When a user folds one arm of a binocular, the other must fold by the same angle, so that the eyes stay level. This part links them. Seen along the hinge axis, each arm has a 3 mm pin 28.5 mm out, one to the left and one to the right, and both swing together from 16.3 degrees below level to 16.8 above.

The housing offers a recess 3 mm deep round an upright guide 44 mm wide, which reaches from 19 mm below the axis to 26.7 above. The recess is 67 mm wide, closed at 26.7 mm above the axis and open downward. A plate 48 mm wide and 42 mm high covers the guide. Light and hinge parts fill the middle. Pushing one arm can load a pin with 28 N. 400 a year.

If one piece slides straight up and down and takes both pins, both arms must rise alike. The middle is occupied, so I make it a U that straddles the guide, with 0.04 mm of play on each side. The cover plate overlaps each leg by 2 mm and keeps it in the recess; at 2.9 mm thick the yoke slides there freely.

The pins move 1.2 mm sideways as they swing, so they run in short level slots, 3.04 mm wide. The bar under the guide is 7 mm deep and stays 0.5 mm clear of it at the top of the stroke.

Pushing one arm tries to twist the yoke. In its lowest position only about 23 mm of guide is in contact, and the side force reaches 28 N × 57 / 23, some 70 N. I therefore mill it from free-cutting steel, blacken it and grease the guide; dry, it could cock.

CAD program (OpenSCAD, mm):

```openscad
// Yoke. Slides up and down in the swing housing's face; a pin of each arm runs in its slots, so that both fold alike.

$fn = 96;

PLAY = 0.04;
SWING_FACE = 36;
REACH = 40;
DROOP = 35;
EYES = [50, 76];
YOKE = 3;
YOKE_HALF = 33;
YOKE_TOP = 18;
YOKE_BAR = 7;
YOKE_GUIDE = [22, -19];
YOKE_PIN = 3;
YOKE_PIN_R = 28.5;

function polar(r, angle) = r * [cos(angle), sin(angle)];

// How far each arm swings up to give this eye spacing.
function opening(eyes) = asin(eyes / 2 / REACH) - (90 - DROOP);

SWINGS = [for (eyes = EYES) opening(eyes)];
YOKE_RISE = polar(YOKE_PIN_R, SWINGS[1]).y + 0.5;

// A polygon from its right half.
function both_sides(half) = concat(
    half,
    [for (i = [len(half) - 1 : -1 : 0]) [-half[i].x, half[i].y, half[i].z]]
);

function unit(v) = v / norm(v);

// The arc that rounds corner p, between its neighbours a and b.
function corner(a, p, b, r) =
    let (
        u = unit(a - p),
        v = unit(b - p),
        half = acos(u * v) / 2,
        centre = p + unit(u + v) * r / sin(half),
        start = p + u * r / tan(half) - centre,
        from = atan2(start.y, start.x),
        turn = sign(cross(p - a, b - p)) * (180 - 2 * half),
        steps = ceil($fn * abs(turn) / 360)
    )
    [for (i = [0 : steps]) centre + polar(r, from + turn * i / steps)];

module rounded_polygon(points) {
    n = len(points);
    xy = [for (p = points) [p.x, p.y]];
    polygon([
        for (i = [0 : n - 1])
            each corner(xy[(i + n - 1) % n], xy[i], xy[(i + 1) % n], points[i].z)
    ]);
}

module slot(length, d) {
    hull()
        for (s = [-1, 1])
            translate([s * (length - d) / 2, 0])
                circle(d = d);
}

inner = YOKE_GUIDE[0] + PLAY;
bar = YOKE_GUIDE[1] - YOKE_RISE;
pull = YOKE_PIN_R - polar(YOKE_PIN_R, SWINGS[1]).x;
back = SWING_FACE - YOKE + 0.05;
thick = YOKE - 0.1;

// a point's third number rounds that corner
points = both_sides([
    [inner, bar, 3],
    [inner, YOKE_TOP, 3],
    [YOKE_HALF, YOKE_TOP, 3],
    [YOKE_HALF, -5, 10],
    [inner + YOKE_BAR - 1, bar - YOKE_BAR, 9],
]);

module yoke() {
    translate([0, 0, back])
        linear_extrude(thick)
            rounded_polygon(points);
}

module slots() {
    for (s = [-1, 1])
        translate([s * (YOKE_PIN_R - pull / 2), 0, back - 1])
            linear_extrude(thick + 2)
                slot(pull + 0.4 + YOKE_PIN + PLAY, YOKE_PIN + PLAY);
}

difference() {
    yoke();
    slots();
}
```
